A stiff forearm splint is worn all day on bare skin and needs something soft between the two. The splint's inside stands 2 mm off the skin. It is roughly an oval, 96 wide and 86 high near the elbow at x = -186, and 65 by 55 near the wrist at x = -8, with x measured from the wrist. The exact shape comes from each wearer's scan. Over that length the splint reaches 70 to 116° round from the back of the arm toward the little finger, farthest near the elbow, and 108 to 137° toward the thumb, farthest at the wrist. An electrode must touch the skin through a window of 30 by 21 mm, long side along the arm, centred at x = -158 and 52° from the back of the arm toward the little finger. Keep clear of it. Expect sweat, and straps that press the splint on to the arm. We fit 150 splints a year.

The gap sets the thickness: 2 mm. I take felt, because it cushions, lets sweat spread and dry, and can be stretched over a model of the arm without seams that would press on the skin.

The piece is 178 mm long, from x = -186 to -8, and runs out to the splint's edge on both sides. A smaller one, which stopped 32° round on the little finger's side and a little past 90° on the thumb's, would need no cut-out for the electrode. But it would leave up to 65 mm of hard wall bare on the little finger's side, and up to 24 mm on the thumb's, with only the 2 mm gap between it and skin that straps or a table top can press against it.

A window in the felt, 40 mm long and 32 mm wide, stays 5 mm clear of the electrode's window all round. Near the wrist, at x = -10 and 60° round on the little finger's side, the splint's inside swells 1.1 mm into the gap, under the wrist strap's stud. The felt covers this hard spot too. A dish in its back, 1.2 mm deep, makes room for the swelling and leaves 0.8 mm of felt over it. The model below has one fixed arm shape instead of the wearer's scan.

The felt reaches more than half way round the arm, so it is opened to come off the model, and curled to go into the splint. The window and the dish are cut while it is still on the model. Its long edges are left a little over size, and trimmed along the splint's edge once the felt lies in place.

The model, in CadQuery:

```python
"""Lining."""

import math
import cadquery as cq

LOFT_STEP = 7
ARM_ROWS = [(-196, -1, -6, 48, 43), (-140, -1, -7, 48, 43), (-95, -1, -7, 46, 41), (-50, 0, -3, 37, 32), (-25, 0, -2, 33, 28),
            (0, 2, -2, 32, 27), (25, 11, -1, 36, 25), (45, 19, 0, 42, 24), (70, 22, 0, 43, 24)]
# The splint's long edges: x, bearing on the little finger's side, bearing on the thumb's side
SPLINT_EDGES = [(-192, -104, 108), (-150, -116, 110), (-115, -108, 116), (-80, -82, 124), (-50, -70, 124), (-14, -76, 137),
                (18, -68, 112), (40, -53, 104), (56, -28, 104), (69, -18, 96)]
LINING_XS, LINING_T, LINING_ROLL = (-186, -8), 2, 28
LINING_WINDOW = [(-178, -73, -32), (-138, -73, -32)]  # 5 clear of the electrode's window all round
LINING_DISH, DISH_R = (-10, -60.3, 6.9), 8.1  # room for the dome under the wrist strap's stud: x, bearing and height of its centre; radius


def steps(start, end, count):
    return [start + (end - start) * k / (count - 1) for k in range(count)]


def ease(rows, x):
    """A table's values at x, on smooth curves through its rows that never overshoot them."""
    def rates(k):
        k = min(max(k, 0), len(rows) - 2)
        return [(b - a) / (rows[k + 1][0] - rows[k][0]) for a, b in zip(rows[k][1:], rows[k + 1][1:])]

    def slopes(k):
        return [2 * p * q / (p + q) if p * q > 0 else 0 for p, q in zip(rates(k - 1), rates(k))]

    k = min(max(sum(row[0] <= x for row in rows) - 1, 0), len(rows) - 2)
    h = rows[k + 1][0] - rows[k][0]
    t = (x - rows[k][0]) / h
    return [(1 + 2 * t) * (1 - t) ** 2 * a + t * (1 - t) ** 2 * h * p + t * t * (3 - 2 * t) * b + t * t * (t - 1) * h * q
            for a, b, p, q in zip(rows[k][1:], rows[k + 1][1:], slopes(k), slopes(k + 1))]


def on_arm(x, bearing, lift):
    y, z, a, b = ease(ARM_ROWS, x)
    return cq.Vector(x, y + (a + lift) * math.sin(math.radians(bearing)), z + (b + lift) * math.cos(math.radians(bearing)))


def shell_section(x, first, last, inner, outer):
    """A shell's outline across the arm, between two bearings and two heights."""
    bearings = steps(first, last, 19)
    low, high = ([on_arm(x, b, height) for b in bearings] for height in (inner, outer))
    ends = [cq.Edge.makeLine(low[k], high[k]) for k in (0, -1)]
    low, high = (cq.Edge.makeSpline(row, parameters=list(range(len(row)))) for row in (low, high))
    return cq.Wire.assembleEdges([high, ends[1], low, ends[0]])


def shell(edges, inner, outer):
    """A shell along the arm, between the edges of a table and two heights."""
    start, end = edges[0][0], edges[-1][0]
    xs = steps(start, end, max(round((end - start) / LOFT_STEP), 1) + 1)
    return cq.Workplane(obj=cq.Solid.makeLoft([shell_section(x, *ease(edges, x), inner, outer) for x in xs]))


def make_lining():
    """The lining, turned so that the bearing LINING_ROLL is up."""
    dish = cq.Workplane("XY", origin=on_arm(*LINING_DISH).toTuple()).sphere(DISH_R)
    return (
        shell([(x, *ease(SPLINT_EDGES, x)) for x in steps(*LINING_XS, 26)], -LINING_T, 0)
        .cut(shell(LINING_WINDOW, -LINING_T - 1, 1))
        .cut(dish)
        .rotate((0, 0, 0), (1, 0, 0), LINING_ROLL)
    )


result = make_lining()
```
